This shell closes the thumb's side of a robot hand's palm. Take x from the wrist to the fingers, y towards the thumb and z out of the back, in mm. It seats on the frame's underside at z = -19, which has M2 threads at (10, 9), (73.6, -1.2) and (76.8, 19.6). A second cover meets it along y = -8 underneath. On the back they meet on a line from (0, -12) to (38, -17), round a tab that reaches y = -13 from x = 41 to 47, then from (53, -21) forwards. Three knuckles stand at (89, 31), (91, 10) and (86, -11); behind each, a moving crank up to 17 mm wide reaches back 28 mm, and 31 mm at its stop. With the finger straight its rear end stands up to z = 10; it sinks to z = 7.3 or lower at the stop, and rises to as much as z = 14.6 as the finger bends. The thumb swings through the side and underside between x = 14 and 70. A liner 1.1 mm thick is glued inside the side wall and closes its two scallops. A lamp shows at the back's wrist edge, at y = 0. The palm may be 100 mm wide. Users grip it by hand; 10 a year.

The shell wraps round from back to underside and has large openings, so a mould would need slides, for ten pieces a year. Sintered PA12 needs no tool and is tough enough to be gripped. The wall is 1.8 mm.

On the back, the front edge stops behind the cranks, with a tapered notch for each. The notches end 32 mm behind their knuckles, beyond the cranks' rear ends at the stop. If they ended 30.3 mm back, the rear ends of the cranks behind (91, 10) and (86, -11) would lie under the back there. The crank behind (91, 10) would pass the corner of its notch with less than 0.1 mm to spare, so a printed cover would rub on it. The one behind (86, -11) would have 0.3 mm, which the print's tolerance and the screws' play in their holes can use up. At 32 mm both have more than 1 mm. The thumb's opening takes away most of the underside and leaves a strap under the knuckles. A rib 3.5 mm wide stiffens the strap's rear edge, and part of that edge is bevelled to give the thumb room.

Three bosses, 7 mm across, meet the frame. Each has a 2.4 mm hole and a 4.4 mm counterbore that leaves 1.3 mm under the screw's head. The seam has a gap of 0.3 mm, measured along y, so that printed edges don't foul each other. Square to the tab's sloping ends it is only 0.15 to 0.18 mm, so these are filed if they touch. Two scallops open the side wall, and there is a small notch in the wrist edge.

With so much cut away the shell is frail until it is screwed down, so it is handled with care.

The model, in CadQuery:

```python
"""Thumb side cover."""

from math import cos, radians, sin
import cadquery as cq

KNUCKLES = {"index": (89, 31, -9, 7), "middle": (91, 10, -8, 2), "ring": (86, -11, -8, -3), "little": (77, -32, -9, -8)}  # x, y, z, fan
FRAME_BOTTOM = -19
SCREW_FLOOR = 1.3
PALM_WALL = 1.8
SEAM_Y = -17
UNDER_SEAM_Y = -8
SEAM_GAP = 0.3
PALM_ROWS = [(4, -27, 23, -29, 11, 4, 4, 0), (15, -33, 28, -35, 12, 4, 4.5, 11), (26, -36, 33, -36, 12, 4, 5, 7), (37, -39.5, 37, -35, 12, 4, 4.5, 2), (48, -41.5, 39, -27.5, 12, 4, 5.5, 1),
             (59, -43, 41, -24, 11, 4, 7.5, 1), (70, -44, 42, -23.5, 10, 4.5, 8.5, 1), (81, -44, 42, -23.5, 8, 4.5, 8.5, 1), (92, -44, 42, -23.5, 6, 4.5, 8.5, 1)]
COVER_SCREWS = [(10, 9), (41.5, -15), (56, -17), (73.6, -1.2), (76.8, 19.6)]  # under the palm
NOTCHES = {"index": 32, "middle": 32, "ring": 32, "little": 32}  # how far behind its knuckle each ends; a crank reaches back 31 at its stop
STRAP_BEVEL, STRAP_BEVEL_Y = [(69, -21.3), (75, -23.6)], (11, 29)  # under the palm, where the thumb's shroud comes to lie


def polar(radius, angle, centre=(0, 0)):
    return centre[0] + radius * cos(radians(angle)), centre[1] + radius * sin(radians(angle))


def prism(axis, sketch, start, end):
    """Extrudes a sketch along an axis, between two coordinates."""
    plane, way = {"x": ("YZ", 1), "y": ("XZ", -1), "z": ("XY", 1)}[axis]
    return cq.Workplane(plane).workplane(offset=way * start).placeSketch(sketch).extrude(way * (end - start))


def discs(d, *centres):
    return cq.Sketch().push(centres).circle(d / 2)


def outline(*corners):
    """A polygon; a third number rounds that corner."""
    points = [c[:2] for c in corners]
    sketch = cq.Sketch().polygon([*points, points[0]])
    for u, v, radius in (c for c in corners if len(c) == 3):
        sketch = sketch.reset().vertices(cq.selectors.NearestToPointSelector((u, v, 0))).fillet(radius)
    return sketch.reset()


def oval(x, y0, y1, z0, z1, fullness, under, swell):
    """A section between an ellipse (fullness 2) and a rounded square (6), swelling towards +y at its underside."""
    points = []
    for turn in range(-90, 270, 15):
        c, s = polar(1, turn)
        n = under if under and s < 0 else fullness
        u, v = polar((abs(c) ** n + abs(s) ** n) ** (-1 / n), turn)
        points.append(cq.Vector(x, (y0 + y1 + (y1 - y0) * u) / 2 + swell * (1 + u) ** 2 * (1 - v) / 8, (z0 + z1 + (z1 - z0) * v) / 2))
    edge = cq.Edge.makeSpline(points, periodic=True, parameters=[float(k) for k in range(len(points) + 1)])
    return cq.Wire.assembleEdges([edge])


def skin(rows, wall=0):
    """Lofts rows along x; with a wall, the room inside them."""
    padded = [[2 * a - b for a, b in zip(rows[0], rows[1])], *rows, [2 * a - b for a, b in zip(rows[-1], rows[-2])]]
    halfway = [[(9 * (b + c) - a - d) / 16 for a, b, c, d in zip(*padded[k:k + 4])] for k in range(len(rows) - 1)]
    rows = [r for pair in zip(rows, halfway) for r in pair] + [rows[-1]]
    sections = [oval(x, y0 + wall, y1 - wall, z0 + wall, z1 - wall, *form) for x, y0, y1, z0, z1, *form in rows]
    return cq.Workplane(obj=cq.Solid.makeLoft(sections))


def knuckle_point(name, x, y):
    """A point of the palm's plan, given along and across a finger from its knuckle."""
    u, v, _, fan = KNUCKLES[name]
    return polar(y, fan + 90, polar(x, fan, (u, v)))


PALM_ROOM = [(PALM_ROWS[0][0] - 0.5, *PALM_ROWS[0][1:]), *PALM_ROWS[1:]]


def palm_cover():
    """Both palm covers as one shell."""
    edge = [knuckle_point(name, x, y) for name, x, y in (("little", -16, -20), ("little", -10, 6), ("ring", -9, 0), ("middle", -9, 0), ("index", -11, 0), ("index", -15, 20))]
    teeth = [knuckle_point(name, x, y) for name in reversed(KNUCKLES) for x, y in ((3.4 - NOTCHES[name], -8.9), (-NOTCHES[name], -4.2), (-NOTCHES[name], 4.2), (3.4 - NOTCHES[name], 8.9))]
    cover = (
        skin(PALM_ROWS)
        .cut(skin(PALM_ROOM, PALM_WALL))
        # two scallops
        .cut(prism("y", outline((67, -18), (66, 0, 9), (50, 5, 12), (34, 1, 8), (37, -20)), 18, 50))
        .cut(prism("y", outline((26, -5, 1), (12, -6, 8), (7.5, -16, 2), (17, -25, 1)), 18, 50))
        .cut(prism("z", outline(*edge, (100, 55), (100, -55)), -40, 20))
        .cut(prism("z", outline(knuckle_point("little", 30, -12), *teeth, knuckle_point("index", 30, 12)), -8, 20))  # notches round the cranks
        .cut(prism("z", outline((0, -5), (0, 5), (10, 3, 1), (10, -3, 1)), 0, 20))  # the lamp shows here
        .cut(prism("y", outline((13.5, -50), (13.5, -29), (21, -31, 2), (35, -18, 6), (50, -14, 10), (66, -12, 3), (70, -24), (70, -50)), -11, 60))  # opening for the thumb
        .cut(prism("z", outline((13.5, -11, 2), (45, -11, 2), (45, 31, 2), (13.5, 31, 2)), -50, -26))
    )
    bosses = (
        prism("z", discs(7, *COVER_SCREWS), -40, FRAME_BOTTOM)
        .union(prism("x", outline((0, -40), (0, FRAME_BOTTOM - SEAM_GAP), (45, FRAME_BOTTOM - SEAM_GAP), (45, -40)), 70, 73.5))  # stiffens the strap under the knuckles
        .intersect(skin(PALM_ROWS, PALM_WALL / 3))
    )
    return (
        cover.union(bosses)
        .cut(prism("y", outline(*STRAP_BEVEL, (STRAP_BEVEL[0][0], -40)), *STRAP_BEVEL_Y))
        .cut(prism("z", discs(2.4, *COVER_SCREWS), -40, FRAME_BOTTOM))
        .cut(prism("z", discs(4.4, *COVER_SCREWS), -40, FRAME_BOTTOM - SCREW_FLOOR))
    )


seam = [(0, SEAM_Y + 5), (38, SEAM_Y), (41, SEAM_Y + 4), (47, SEAM_Y + 4), (50, SEAM_Y - 1), (53, SEAM_Y - 4), (100, SEAM_Y - 9)]
back = outline(*[(x, y + SEAM_GAP / 2) for x, y in seam], (100, 60), (0, 60))
under = outline((0, UNDER_SEAM_Y + SEAM_GAP / 2), (100, UNDER_SEAM_Y + SEAM_GAP / 2), (100, 60), (0, 60))
half = prism("z", back, -5, 20).union(prism("z", under, -50, -5))

result = palm_cover().intersect(half)
```
